Backbone of an artificial hand: it carries four finger drives from the wrist. 100 a year.

Datum: centre of the wrist's face; x forward, y toward the thumb, z out of the back.
- Drives: knuckles at (x, y) = (90, 17), (90, −3.5), (83, −23), (72, −40.5), turned −3, −7, −12, −18 degrees. Flat undersides at z = −1, 2, 2, −1. From each knuckle, in its own frame: M2 threads at (−16, 5.3) and (−26, −5.3), 2 mm dowel at (−14.5, −5.3). All use the same 8 mm screws.
- Wrist face, at (y, z): M3 clearance holes (−6.5, −5.3), (−15.7, −5.3), (−6.5, −14.5); dowels (−11.1, −3.4), (−6.5, −9.9).
- M2 cover screws from above at (7.6, −9.5), (20, −6.5), (30, −6.5); from below at (16, −15.5), (52, −21), (57, 5).
- Keep y below −2.6 up to x = 45: the thumb swings there. Stay above z = −10, or −20 behind x = 12.
- Load: 100 N, up or down, at x = 170. A straight finger's drive link parts at that.

A fingertip load of 100 N at 170 mm puts 17 N m into a foot less than 2 cm wide. The drives' positions also decide whether the fingers line up. Both point to one solid piece: 7075-T6, milled, with the dowel seats reamed in a jig.

The plate is 4 mm thick, from z = −5 to −1. A pad 3 mm higher carries the two middle drives. Their screw holes are counterbored by the same 3 mm, so one screw length serves all four.

Toward the wrist the thumb's room narrows the plate to 16 mm. A rib 7 mm wide and 4.5 mm deep runs under it to x = 34. Just before the foot, 100 × 158 = 15,800 N mm over a section modulus of about 102 mm³ gives 155 MPa, about a third of the alloy's yield strength. Past the rib the plate has widened and sees about the same. The rib also gives depth for the M2 threads cut from above.

The foot drops to z = −18, which spreads the M3 screws over 9 mm of height.

CAD program (CadQuery, mm):

```python
"""Chassis."""

import math
import cadquery as cq

FINGERS = {
    "index": ((90, 17, 11), -3, 58, 26),
    "middle": ((90, -3.5, 14), -7, 61, 26),
    "ring": ((83, -23, 14), -12, 59, 26),
    "little": ((72, -40.5, 11), -18, 61, 16),
}
PIN = 2
PIN_GRIP = 0.02
LEAD_IN = 0.3
DOWEL_DEPTH = 3.5
PIN_SEAT = PIN - PIN_GRIP
PITCH = {2: 0.4, 3: 0.5, 4: 0.7}
HOUSING_HALF = 7.2
HOUSING_BASE = -12
HOUSING_FRONT = -11.5
MOUNT_HOLES = ((-16, 5.3), (-26, -5.3))
MOUNT_DOWEL = (-14.5, -5.3)
MOUNT_DEPTH = 5.2
CHASSIS_BOTTOM, CHASSIS_RIB, CHASSIS_FOOT, FOOT_LENGTH, FOOT_DEPTH, PAD_REAR = -5, -9.5, -18, 10, 6.5, -31
SPINE_Y, RIB_Y, RIB_END = (-19, -3), -10, 34
FOOT_SCREWS, FOOT_DOWELS = ((-6.5, -5.3), (-15.7, -5.3), (-6.5, -14.5)), ((-11.1, -3.4), (-6.5, -9.9))
BACK_SCREW, PALM_SCREWS = (7.6, -9.5), ((16, -15.5), (52, -21), (57, 5))
NOTCH_END = 46
WELL_SCREWS = ((20, -6.5), (30, -6.5))


def upright(corners, z0, z1):
    """Extrudes a plan with corners (x, y) or (x, y, radius) from z0 to z1."""
    spots = [cq.Vector(c[0], c[1]) for c in corners]
    plan_wire = cq.Workplane("XY", origin=(0, 0, z0))
    for k, corner in enumerate(corners):
        spot, radius = spots[k], corner[2] if len(corner) > 2 else 0
        back = (spots[k - 1] - spot).normalized()
        on = (spots[(k + 1) % len(spots)] - spot).normalized()
        half = back.getAngle(on) / 2
        start = spot + back * (radius / math.tan(half))
        plan_wire = plan_wire.lineTo(start.x, start.y) if k else plan_wire.moveTo(start.x, start.y)
        if radius:
            middle = spot + (back + on).normalized() * (radius / math.sin(half) - radius)
            end = spot + on * (radius / math.tan(half))
            plan_wire = plan_wire.threePointArc((middle.x, middle.y), (end.x, end.y))
    return plan_wire.close().extrude(z1 - z0)


def tapped(body, spots, d, depth):
    """Blind threads, drilled two pitches deeper."""
    body = body.pushPoints(spots).hole(d, depth)
    return body.pushPoints(spots).hole(d - PITCH[d], depth + 2 * PITCH[d])


def reamed(body, spots, d, depth, lead):
    """Blind reamed holes with a lead-in of 45 degrees, and the end of their drilled pilots."""
    body = body.pushPoints(spots).cskHole(d, d + 2 * lead, 90, depth)
    return body.pushPoints(spots).hole(d - 0.15, depth + 0.5)


KNUCKLES = {name: cq.Location(cq.Vector(*at), cq.Vector(0, 0, 1), fan) for name, (at, fan, _, _) in FINGERS.items()}


def plan(name, x, y):
    """A point of a knuckle housing in the plan of the hand."""
    return (KNUCKLES[name] * cq.Location(cq.Vector(x, y, 0))).toTuple()[0][:2]


def seat_height(name):
    return FINGERS[name][0][2] + HOUSING_BASE


ULNAR_FIRST = list(FINGERS)[::-1]
KNUCKLE_LINE = [plan(name, HOUSING_FRONT - 0.2, side * HOUSING_HALF) for name in ULNAR_FIRST for side in (-1, 1)]
CHASSIS_TOP, CHASSIS_PAD = seat_height("index"), seat_height("middle")

CHASSIS_PLAN = [
    (0, SPINE_Y[1]),
    (0, SPINE_Y[0]),
    (14, SPINE_Y[0], 12),
    (*plan("little", PAD_REAR, -HOUSING_HALF), 3),
    (*KNUCKLE_LINE[0], 1),
    *[(*spot, 3.2) for spot in KNUCKLE_LINE[1:-1]],
    (*KNUCKLE_LINE[-1], 1),
    (*plan("index", PAD_REAR, HOUSING_HALF), 3),
    (NOTCH_END + 3, SPINE_Y[1], 8),
]
PAD_PLAN = [
    (*plan("ring", PAD_REAR, -HOUSING_HALF - 0.5), 2),
    (*plan("ring", 5, -HOUSING_HALF - 0.5), 2),
    (*plan("middle", 5, HOUSING_HALF + 0.5), 2),
    (*plan("middle", PAD_REAR, HOUSING_HALF + 0.5), 2),
]
RIB_PLAN = [
    (0, SPINE_Y[1]),
    (0, SPINE_Y[0]),
    (FOOT_LENGTH, SPINE_Y[0], 2),
    (FOOT_LENGTH, RIB_Y, 4.2),
    (RIB_END, RIB_Y, 3),
    (RIB_END, SPINE_Y[1]),
]
FOOT_PLAN = [(0, SPINE_Y[1]), (0, RIB_Y), (FOOT_LENGTH, RIB_Y), (FOOT_LENGTH, SPINE_Y[1])]

pad = upright(PAD_PLAN, CHASSIS_TOP, CHASSIS_PAD).intersect(upright(CHASSIS_PLAN, CHASSIS_TOP, CHASSIS_PAD))
chassis = (
    upright(CHASSIS_PLAN, CHASSIS_BOTTOM, CHASSIS_TOP)
    .union(pad)
    .union(upright(RIB_PLAN, CHASSIS_RIB, CHASSIS_BOTTOM))
    .union(upright(FOOT_PLAN, CHASSIS_FOOT, CHASSIS_RIB))
)

bottom = cq.Workplane("XY", origin=(0, 0, CHASSIS_BOTTOM))
top = cq.Workplane("XY", origin=(0, 0, CHASSIS_TOP))
pad_top = cq.Workplane("XY", origin=(0, 0, CHASSIS_PAD))
rear = cq.Workplane("ZY")

for name in FINGERS:
    spots = [plan(name, *spot) for spot in MOUNT_HOLES]
    chassis = chassis.copyWorkplane(pad_top).pushPoints(spots).hole(2.2)
    if seat_height(name) > CHASSIS_TOP:
        chassis = chassis.copyWorkplane(bottom).pushPoints(spots).circle(4.2 / 2).cutBlind(CHASSIS_PAD - CHASSIS_TOP)
    seat = cq.Workplane("XY", origin=(0, 0, seat_height(name)))
    chassis = (
        chassis.copyWorkplane(seat)
        .pushPoints([plan(name, *MOUNT_DOWEL)])
        .cskHole(PIN_SEAT, PIN_SEAT + 2 * LEAD_IN, 90, 10)
    )

chassis = chassis.copyWorkplane(pad_top).pushPoints(PALM_SCREWS).hole(2)
chassis = tapped(chassis.copyWorkplane(top), [BACK_SCREW, *WELL_SCREWS], 2, MOUNT_DEPTH)
chassis = reamed(chassis.copyWorkplane(rear), [(z, y) for y, z in FOOT_DOWELS], PIN_SEAT, DOWEL_DEPTH, LEAD_IN)
chassis = tapped(chassis.copyWorkplane(rear), [(z, y) for y, z in FOOT_SCREWS], 3, FOOT_DEPTH)

result = chassis
```
